A microphone cable, 5 mm thick, has to run along a boom without hanging loose. The boom is a powder-coated steel tube, 15 mm outside. I want a small clip that users put on and take off by hand, anywhere along the tube.

It should stay where it is put, yet slide when pushed, because it must make way when the boom is drawn in. The cable must be able to run through it lengthwise as the boom tilts, without being pinched. Loads are only the weight of a metre or so of cable. Indoor use, 30,000 a year, and it should cost next to nothing.

Cost asks for one piece with no screw or hinge, so the clip is a spring in itself. Acetal recovers well after being opened and slides on paint.

In section it is a drop: a large round for the tube, and a small one for the cable at its tip. The large round is moulded at 13.8 mm, 1.2 mm under the tube, and that difference is its grip. Its mouth is 10.5 mm wide, so the arms reach past the tube's middle and have to spring open to let it in or out.

The tip is 5.4 mm wide, with its centre 13 mm from the tube's axis. The user lays the cable in first and then snaps the clip on. The tube closes the way out but leaves the cable loose enough to run.

The wall is 1.6 mm and the length 11 mm. The faces draft both ways from the middle, so a plain two-part mould makes it.

The part in OpenSCAD (millimetres):

```openscad
// Boom cable clip.

$fn = 96;

SEAT_DRAFT = 0.6;
BOOM_D = 15;
CABLE_D = 5;
TIDY_L = 11;
TIDY_WALL = 1.6;
TIDY_STAND = 3;
// how much smaller than its tube a clip is moulded, and its mouth as a share of the tube
TIDY_PINCH = 1.2;
TIDY_MOUTH = 0.7;
eps = 0.01;

function tidy_reach(tube_d) = (tube_d + CABLE_D) / 2 + TIDY_STAND;

tube_d = BOOM_D;

module both_ways() {
    children();
    mirror([0, 0, 1]) children();
}

module drop(grow) {
    r = (tube_d - TIDY_PINCH) / 2 + grow;
    tip = CABLE_D / 2 + 0.2 + grow;
    reach = tidy_reach(tube_d);
    h = TIDY_L / 2 + (grow > 0 ? 0 : eps);
    inset = h * tan(grow > 0 ? SEAT_DRAFT : -SEAT_DRAFT);

    both_ways()
        hull() {
            cylinder(h = h, r1 = r, r2 = r - inset);
            translate([reach, 0, 0])
                cylinder(h = h, r1 = tip, r2 = tip - inset);
        }
}

module mouth() {
    width = TIDY_MOUTH * tube_d;
    spread = 2 * TIDY_L * tan(SEAT_DRAFT);

    translate([-tube_d / 2, 0, 0])
        both_ways()
            linear_extrude(height = TIDY_L, scale = [1 + spread / tube_d, 1 + spread / width])
                square([tube_d, width], center = true);
}

module clip() {
    difference() {
        drop(TIDY_WALL);
        drop(0);
        mouth();
    }
}

clip();
```
